- Centres the adjustable end of a compression spring on its rod. A hand knob presses it along to set the force.
- Spring: 50 mm outside, 6.3 mm wire, closed ends, up to 1465 N.
- Rod: 12 mm, threaded here. The cup must slide on it and may turn.
- Behind it sits a steel washer, 24 mm outside and 13 mm inside, then the knob.
- The spring mustn't rub on the rod or squeak beside the patient's head.
- Indoor use, set by hand before each session.
- 40 a year.

Nylon runs quietly on steel and leaves the rod's thread alone, and the load is mild for it. The spring's end ring bears on about 865 mm², 1.7 MPa; the washer behind bears on 320 mm², 4.6 MPa. Printing in PA12 powder suits forty a year.

A 36.4 mm spigot enters the spring's 37.4 mm bore with 0.5 mm to spare all round. It is 15 mm long, more than two wires deep, so the end coil can't climb off, and a 2 mm chamfer leads it in.

The flange is 52 mm across, 1 mm beyond the spring all round, and 6 mm thick to carry the force inward to the washer. The bore is 13 mm, free on the 12 mm rod.

The part in CadQuery (millimetres):

```python
"""Spring cup."""

import cadquery as cq

COIL_WIRE = 6.3
COIL_OD = 50
CUP_FLANGE = 6
CUP_SPIGOT = 15
CUP_WAY = 13


def spring_cup():
    r = COIL_OD / 2 - COIL_WIRE - 0.5
    return (
        cq.Workplane("XY", origin=(0, 0, -CUP_FLANGE))
        .circle(COIL_OD / 2 + 1)
        .extrude(CUP_FLANGE)
        .union(cq.Workplane("XY").circle(r).extrude(CUP_SPIGOT))
        .faces(">Z")
        .edges()
        .chamfer(2)
        .faces(">Z")
        .workplane(origin=(0, 0, CUP_SPIGOT))
        .hole(CUP_WAY)
    )


result = spring_cup()
```
